Wanted: the white outer ring of a toy-sized robot's wheel, 200 a year.
- Datum: back face of the wheel's hub; outward positive; mm.
- Axle height above the floor: 40.5.
- Tyre: an O-ring, 70 inside, 3 cord, running at +1.8.
- Hub: flange 52 across from 0 to 2, body 33 across out to 8. The flange has three 6.2 through holes on a 43 circle.
- Sensor disc: 57.8 across, lying on the hub's back from 0 inward. Three 3 × 10 countersunk screws pass through the disc, 3 thick, and the hub's holes, and end in this piece.
- Room: a wheel arch of radius 42.5 outside the tyre; the robot's floor begins at −3.
- Loads: 0.5 N·m at stall, 22 N radial.
- Classroom floors. No screws may show outside.

The rolling radius is fixed by the axle height: 40.5 mm less the 3 mm cord gives a groove root of 75 mm diameter. Stretched from 70 to 75 mm, the O-ring grips by 7 %. The rim is 79 mm across, so the tyre stands 1 mm proud.

I print it in white PETG on its outer face. The groove has 45° flanks, which print without support and hold the cord on both sides.

The back is stepped. A 52.6 mm seat takes the hub's flange, and a 58.8 mm recess clears the sensor disc. Three 5.8 mm pegs enter the hub's holes and carry the torque, about 8 N each at stall, so the screws only clamp. The pegs are 1.8 mm long, 0.2 mm short of the flange's thickness, so the screws pull the disc onto the flange.

The 2.4 mm pilot holes run through the pegs and stop 0.8 mm under the outer face, which stays closed.

CAD program (build123d, mm):

```python
"""Rim."""

import math
from build123d import *

TYRE_BORE = 75
TYRE_CORD = 3
TYRE_Z = 1.8
RIM_D = 79
RIM_BACK = -2
RIM_FACE = 8
HUB_D = 33
HUB_FLANGE_D = 52
HUB_FLANGE_T = 2
WHEEL_PCD = 43
PEG_D = 5.8
RING_R = 27.5
RING_WALL = 2.8
FIT = 0.3
PILOT_FIT = 0.2
BASE = (Align.CENTER, Align.CENTER, Align.MIN)
TOP = (Align.CENTER, Align.CENTER, Align.MAX)

root, flank = TYRE_BORE / 2, (RIM_D - TYRE_BORE) / 2
floor = TYRE_CORD / 2 * math.tan(math.radians(22.5))
with BuildPart() as rim:
    with Locations((0, 0, RIM_BACK)):
        Cylinder(RIM_D / 2, RIM_FACE - RIM_BACK, align=BASE)
    chamfer(rim.edges().group_by(Axis.Z)[-1], 1.2)
    # Groove for the stretched O-ring
    with BuildSketch(Plane.XZ):
        Polygon((root, TYRE_Z - floor), (RIM_D / 2, TYRE_Z - floor - flank), (RIM_D / 2, TYRE_Z + floor + flank), (root, TYRE_Z + floor), align=None)
    revolve(axis=Axis.Z, mode=Mode.SUBTRACT)
    # Steps for the encoder ring and the hub
    with Locations((0, 0, RIM_BACK)):
        Cylinder(RING_R + RING_WALL / 2 + 0.5, -RIM_BACK, align=BASE, mode=Mode.SUBTRACT)
        Cylinder(HUB_FLANGE_D / 2 + FIT, HUB_FLANGE_T - RIM_BACK, align=BASE, mode=Mode.SUBTRACT)
    Hole(HUB_D / 2 + PILOT_FIT)
    chamfer([e for e in rim.edges().filter_by(GeomType.CIRCLE) if e.radius < HUB_D / 2 + 1], 0.3)
    # Pegs that take the hub's torque, with pilot holes for the screws
    with Locations((0, 0, HUB_FLANGE_T)), PolarLocations(WHEEL_PCD / 2, 3, 90):
        Cylinder(PEG_D / 2, HUB_FLANGE_T - 0.2, align=TOP)
    chamfer([e for e in rim.edges().filter_by(GeomType.CIRCLE).filter_by_position(Axis.Z, 0, HUB_FLANGE_T / 2) if e.radius < PEG_D], 0.3)
    with Locations((0, 0, RIM_FACE - 0.8)), PolarLocations(WHEEL_PCD / 2, 3, 90):
        Cylinder(1.2, RIM_FACE, align=TOP, mode=Mode.SUBTRACT)

result = rim.part
```
